- Joins the two swing arms of a gripper's finger rack near their pivot shaft, so that the rack stays square.
- Datum: the shaft's axis, midway between the arms.
- The arms stand at ±300 mm along the shaft. Each offers an M8 thread, 19 mm deep, 65 mm below the axis, in a flat outer face.
- Two finger rails, 30 mm high and 20 mm thick, lie on the same faces further down; the upper one begins 129 mm below the axis.
- At each arm a 3 mm plate lies flat over the rails and this piece. The plates' outer ends are at ±335 mm. Besides the arm's M8 screws, an M6 screw 40.5 mm further in ties each plate to each rail.
- With the gripper turned lengthwise to the swing, a sack drags each rack along its length with up to 290 N.
- 300 pieces a year.

The corner plates must lie flat, so this piece has to be as thick as the rails: 20 mm. Making it 30 mm high as well lets it come from the same 6061-T6 bar as the rails, sawn to length, drilled and anodised. No other machining is needed.

- Length is 670 mm, flush with the plates' outer ends, so each plate is backed over its full width.
- Two 9 mm holes, 600 mm apart, pass the M8 screws that also hold plate and arm. An M8 x 40 goes through 3 + 20 mm and leaves 17 mm in the arm's thread.
- It lies 50 to 80 mm below the axis, which leaves 49 mm to the upper rail.

With one screw at each end the bar alone could pivot. The plates, which also hold the rails, turn the four-sided frame into a stiff one.

The model, in build123d:

```python
"""Tie bar. The origin is its middle, 65 below the shaft's axis and 70 outside it; X runs along the shaft, Y outward and Z up."""

import math
from dataclasses import dataclass
from build123d import *

@dataclass(frozen=True)
class Holes:
    """Like holes from one face, whose z points out of the metal. A tapped hole is named by its thread."""
    name: str
    face: Plane
    spots: list
    d: float
    depth: float
    kind: str = "drilled"  # or tapped, reamed
    through: bool = False
    counterbore: tuple = ()  # diameter, depth
    countersink: float = 0
    fine: float = 0  # the pitch, if it isn't coarse

    @property
    def pitch(self):
        return self.fine or COARSE[self.d]

    @property
    def drill(self):
        return {"drilled": self.d, "reamed": self.d - 0.3}.get(self.kind) or round(self.d - self.pitch + 0.01, 1)

    @property
    def drilled_depth(self):
        return self.depth + (0 if self.through or self.kind == "drilled" else 0.5 if self.kind == "reamed" else 2.5 * self.pitch)

    def places(self, lift=0):
        return [self.face.location * Pos(x, y, lift) for x, y in self.spots]


@dataclass(frozen=True)
class Groove:
    """An O-ring's groove in a machined floor; middle: its mean diameter."""
    name: str
    floor: Plane
    middle: float


@dataclass(frozen=True)
class Flat:
    """A faced pad, inside a rectangle about its floor's origin."""
    name: str
    floor: Plane
    long: float
    wide: float
    high: float = 3


@dataclass(frozen=True)
class Lugs:
    """Cast on at the parting, to clamp a casting to the machine's table. The last cut takes them off, but for a low stub. spots: each stub's x and y, and the way out."""
    parting: float
    spots: list

    def frames(self):
        return [up(self.parting, (x, y)).rotated((0, 0, angle)) for x, y, angle in self.spots]


def grid(xs, ys):
    return [(x, y) for x in xs for y in ys]


def rounded_box(long, wide, corner, at=(0, 0)):
    return [(at[0] + sx * (long / 2 - corner), at[1] + sy * (wide / 2 - corner), corner) for sx, sy in ((-1, -1), (1, -1), (1, 1), (-1, 1))]


def up(z, at=(0, 0)):
    return Plane((*at, z), x_dir=(1, 0, 0), z_dir=(0, 0, 1))


def far(y, at=(0, 0)):
    return Plane((at[0], y, at[1]), x_dir=(1, 0, 0), z_dir=(0, 1, 0))


COARSE = {3: 0.5, 4: 0.7, 5: 0.8, 6: 1, 8: 1.25, 10: 1.5, 12: 1.75, 16: 2, 20: 2.5}
CLEAR = {3: 3.4, 4: 4.5, 5: 5.5, 6: 6.6, 8: 9, 10: 11, 12: 13.5, 16: 17.5, 20: 22}
GROOVE_DEEP = 2.3
GROOVE_WIDE = 4
LUG = (46, 26, 14)
SWING_ARM_X = 300
RAIL = (1250, 20, 30)
TIE_BAR = (670, *RAIL[1:])
FINGER_PITCH = 173
FINGER_COUNT = 8
FINGER_XS = [FINGER_PITCH * (k - (FINGER_COUNT - 1) / 2) for k in range(FINGER_COUNT)]
PLATED_FINGER = FINGER_XS[5]
RAIL_HOLES = [Holes("finger screws", far(RAIL[1] / 2), [(x, 0) for x in FINGER_XS if abs(x) != PLATED_FINGER], CLEAR[6], RAIL[1], through=True, counterbore=(11, 2.5)),
              Holes("swing arm screws", far(RAIL[1] / 2), grid((-SWING_ARM_X, SWING_ARM_X), (0,)), CLEAR[8], RAIL[1], through=True),
              Holes("rack plate screws", far(RAIL[1] / 2), grid((-PLATED_FINGER, PLATED_FINGER), (0,)), CLEAR[6], RAIL[1], through=True)]


def outline(circles, inset=0):
    """The face inside a line drawn taut round circles (x, y, radius), anticlockwise; a negative radius is a hollow."""
    circles = [(Vector(x, y), r - inset) for x, y, r in circles]
    runs, edges = [], []
    for (a, ra), (b, rb) in zip(circles, circles[1:] + circles[:1]):
        way = math.atan2((b - a).Y, (b - a).X) - math.asin((rb - ra) / (b - a).length)
        left = Vector(-math.sin(way), math.cos(way))
        runs.append((a - left * ra, b - left * rb, Vector(math.cos(way), math.sin(way))))
    for (start, end, way), following in zip(runs, runs[1:] + runs[:1]):
        edges.append(Edge.make_line(start, end))
        if (following[0] - end).length > 1e-6:
            edges.append(Edge.make_tangent_arc(end, way, following[0]))
    return Face(Wire(edges))


def prism(circles, low, high, inset=0):
    return Solid.extrude(Pos(0, 0, low) * outline(circles, inset), (0, 0, high - low))


def turned(profile, at=Plane.XY):
    """A solid of revolution about z through (diameter, z); a third number rounds that corner, or bevels it if negative."""
    face = Face(Wire.make_polygon([(p[0] / 2, 0, p[1]) for p in profile]))
    for d, z, radius in (p for p in profile if len(p) == 3):
        corner = [min(face.vertices(), key=lambda v: math.hypot(v.X - d / 2, v.Z - z))]
        face = face.fillet_2d(radius, corner) if radius > 0 else face.chamfer_2d(-radius, -radius, corner)
    return at * Solid.revolve(face, 360, Axis.Z)


def rod(d, start, end, at=Plane.XY):
    return turned([(0, start), (d, start), (d, end), (0, end)], at)


def hole_shapes(holes):
    """What the tools take out for these holes; a blind one ends in the drill's point."""
    mouth = [(0, 0), (holes.d, 0)]
    if holes.counterbore:
        wide, deep = holes.counterbore
        mouth = [(0, 0), (wide, 0), (wide, -deep), (holes.d, -deep)]
    elif holes.countersink:
        mouth = [(0, 0), (holes.countersink, 0), (holes.d, (holes.d - holes.countersink) / 2)]
    elif holes.through:
        mouth = [(0, 2), (holes.d, 2)]
    end = [(0, -holes.depth)]
    if not holes.through:
        end = [(holes.drill, -holes.depth), (holes.drill, -holes.drilled_depth)] * (holes.kind != "drilled") + [(0, -holes.drilled_depth - 0.3 * holes.drill)]
    tool = turned(mouth + [(holes.d, -holes.depth)] + end)
    return [place * tool for place in holes.places()]


def machine(*features):
    """Cuts seats, flats, grooves, holes and clamping lugs from the part that is being built."""
    tools = []
    for feature in features:
        if isinstance(feature, Holes):
            tools += hole_shapes(feature)
        elif isinstance(feature, Lugs):
            tools += [frame * Solid.make_box(LUG[0] + 1, LUG[1] + 2, LUG[2] + 2, up(-LUG[2] / 2 - 1, (0, -LUG[1] / 2 - 1))) for frame in feature.frames()]
        elif isinstance(feature, Flat):
            tools.append(feature.floor * prism(rounded_box(feature.long, feature.wide, 1), 0, feature.high + 0.5))
        elif isinstance(feature, Groove):
            tools.append(turned(grid((feature.middle - GROOVE_WIDE,), (0, -GROOVE_DEEP)) + grid((feature.middle + GROOVE_WIDE,), (-GROOVE_DEEP, 0)), feature.floor))
        elif feature.fit:
            long, angle = feature.lead_in
            mouth = feature.d + 2 * (long + 0.5) * math.tan(math.radians(angle))
            tools.append(turned([(0, 0), (feature.d, 0), (feature.d, feature.high - long), (mouth, feature.high + 0.5), (0, feature.high + 0.5)], feature.floor))
        else:
            tools.append(rod(feature.d, 0, feature.high + 0.5, feature.floor))
    add(tools, mode=Mode.SUBTRACT)


with BuildPart() as bar:
    Box(*TIE_BAR)
    machine(RAIL_HOLES[1])

result = bar.part
```
